The saw's right-hand blade guide hangs from the bow on an arm, which I would like you to design. Stock being loaded may knock it, and coolant runs over it.

The bow's sloping face has a groove 45.2 mm wide and 3 deep, with an M10 thread on its centre line. This thread is the datum. Toward the cut, the groove ends at 30 mm. The guide's flat back stands at 80 mm, square to the groove. Its M8 screw lies 10 mm up the slope from the centre line and 9.8 mm below the groove's floor; the guide is turned about it to set the blade upright. The arm itself must be adjustable along the groove. Below the floor, the space beyond the groove's end is open up to a slanting edge of the bow. This edge runs from 4.5 mm up the slope from the centre line, at 30 mm, to 37.5 mm up, at 72 mm.

The blade's back presses up on the guide with up to 150 N, 121 mm from the datum. We have an iron foundry and need 1,200 a year.

The guide's screw lies below the groove's floor, so a flat bar alone cannot reach it. The arm is a bar with a head that hangs down at its end. Sand casting makes both in one piece, and ductile iron takes a knock that could crack grey iron.

The bar is 45 mm wide, which leaves 0.1 mm on each side in the groove. Sand casting cannot hold that, so the bar's sides and underside are milled. One M10 bolt can then clamp it without letting it turn. An 11 mm slot lets it shift along the groove.

The blade pushes the guide up, away from the groove's floor, so the bar bends from its bolt. With all 150 N square to it, 121 mm out, the 12 mm thickness beside the slot sees 150 x 121 / (34 x 12² / 6) = 22 MPa, which is little for ductile iron.

The head is 20 mm thick, all of it thread for the M8 screw. Its end face is milled square to the bar, so the guide can be turned on it and stay in line with the blade.

The part in build123d (millimetres):

```python
"""Fixed guide arm.

x runs along the groove, away from the cut, y up the slope and z out of the face.
The datum, the M10 thread at the groove's floor, lies at (-194, 19.5, 45).
"""

from math import atan2, cos, degrees, dist, pi, radians, sin
from build123d import *

LEAN = 40
FACE_W = 45
GUIDE_U = (-575, -301)
GUIDE_BAR_V = (-3, 42)
GUIDE_BAR_T = 12
GUIDE_V = sum(GUIDE_BAR_V) / 2
SEAT_SCREW = (0, 46)
X = (1, 0, 0)
Y = (0, 1, 0)
Z = (0, 0, 1)
CUT = Mode.SUBTRACT
HERE = Location()
UPRIGHT = Rot(-LEAN, 0, 0)  # axes with z upright, as seen from the sloping face


def point(frame, *p):
    return list((frame * Pos(*p)).position)


def way(frame, v):
    return list(Vector(point(frame, *v)) - frame.position)


def polar(r, angle, centre=(0, 0)):
    return centre[0] + r * cos(radians(angle)), centre[1] + r * sin(radians(angle))


def several(items):
    return items if isinstance(items, list) else [items]


def across(axis, at):
    return {X: Plane.YZ.offset(at), Y: Plane.XZ.offset(-at), Z: Plane.XY.offset(at)}[axis].location


def rounded(a, b, c):
    """Start, middle and end of the arc at corner b of the path a, b, c; a sharp corner gives one point."""
    turn = shifted(a, b, c, 0)[1]
    if not any(b[2:]) or abs(turn) < 1e-6:
        return [b[:2]]
    radius = b[2] if turn > 0 else -b[2]
    centre, heading = shifted(a, b, c, radius)[0], atan2(b[1] - a[1], b[0] - a[0])
    return [polar(radius, degrees(heading + turn * k / 2) - 90, centre) for k in range(3)]


def outline(corners):
    """A sketch through corners (a, b) or (a, b, radius)."""
    bends = [rounded(*three) for three in zip(corners[-1:] + corners, corners, corners[1:] + corners)]
    with BuildSketch() as sketch:
        with BuildLine():
            arcs = [ThreePointArc(*bend, mode=Mode.PRIVATE) for bend in bends if len(bend) > 1]
            lines = [Line(a[-1], b[0], mode=Mode.PRIVATE) for a, b in zip(bends, bends[1:] + bends) if dist(a[-1], b[0]) > 1e-6]
        make_face([edge for curve in lines + arcs for edge in curve.edges()])
    return sketch.sketch


def shifted(a, b, c, by):
    """Corner b of the path a, b, c, moved so that both legs lie further left."""
    first, second = atan2(b[1] - a[1], b[0] - a[0]), atan2(c[1] - b[1], c[0] - b[0])
    first, second = (second if a == b else first), (first if b == c else second)
    turn = (second - first + pi) % (2 * pi) - pi
    return polar(by / cos(turn / 2), degrees(first + turn / 2) + 90, b), turn


def prism(axis, corners, lo, hi, mode=Mode.ADD, at=HERE):
    extrude(at * across(axis, lo) * outline(corners), hi - lo, dir=way(at, axis), mode=mode)


def block(x0, x1, y0, y1, z0, z1, mode=Mode.ADD, at=HERE):
    with Locations(at * Pos(x0, y0, z0)):
        Box(x1 - x0, y1 - y0, z1 - z0, align=Align.MIN, mode=mode)


def boss(axis, centres, d, lo, hi, mode=Mode.ADD, at=HERE):
    with Locations(*[at * across(axis, (lo + hi) / 2) * Pos(*c) for c in several(centres)]):
        Cylinder(d / 2, hi - lo, mode=mode)


def hole(axis, centres, d, lo, hi, at=HERE):
    boss(axis, centres, d, lo, hi, CUT, at)


def slot(axis, a0, a1, b, d, lo, hi):
    with BuildSketch() as sketch:
        SlotCenterToCenter(a1 - a0, d)
    extrude(across(axis, lo) * Pos((a0 + a1) / 2, b) * sketch.sketch, hi - lo, dir=axis, mode=CUT)


GUIDE_TOP = FACE_W + GUIDE_BAR_T
GUIDE_HEAD = [(GUIDE_BAR_V[0], GUIDE_TOP, 2), (GUIDE_BAR_V[0], 38, 4), (16, 22, 6), (GUIDE_BAR_V[1], 22, 6), (GUIDE_BAR_V[1], GUIDE_TOP, 2)]
FIXED_ARM = -140, GUIDE_U[1] + 47, GUIDE_U[1] + 27, (-222, -166)


def guide_arm(tail, back, face, slot_ends):
    """A slotted bar on the bow's face, with a head that hangs down to the guide seat."""
    prism(X, GUIDE_HEAD, *sorted((tail, face)))
    block(*sorted((tail, back)), *GUIDE_BAR_V, 0, FACE_W, CUT)
    slot(Z, *slot_ends, GUIDE_V, 11, FACE_W, GUIDE_TOP)
    hole(X, SEAT_SCREW, 8, *sorted((back, face)), UPRIGHT)


with BuildPart() as part:
    guide_arm(*FIXED_ARM)

result = part.part
```
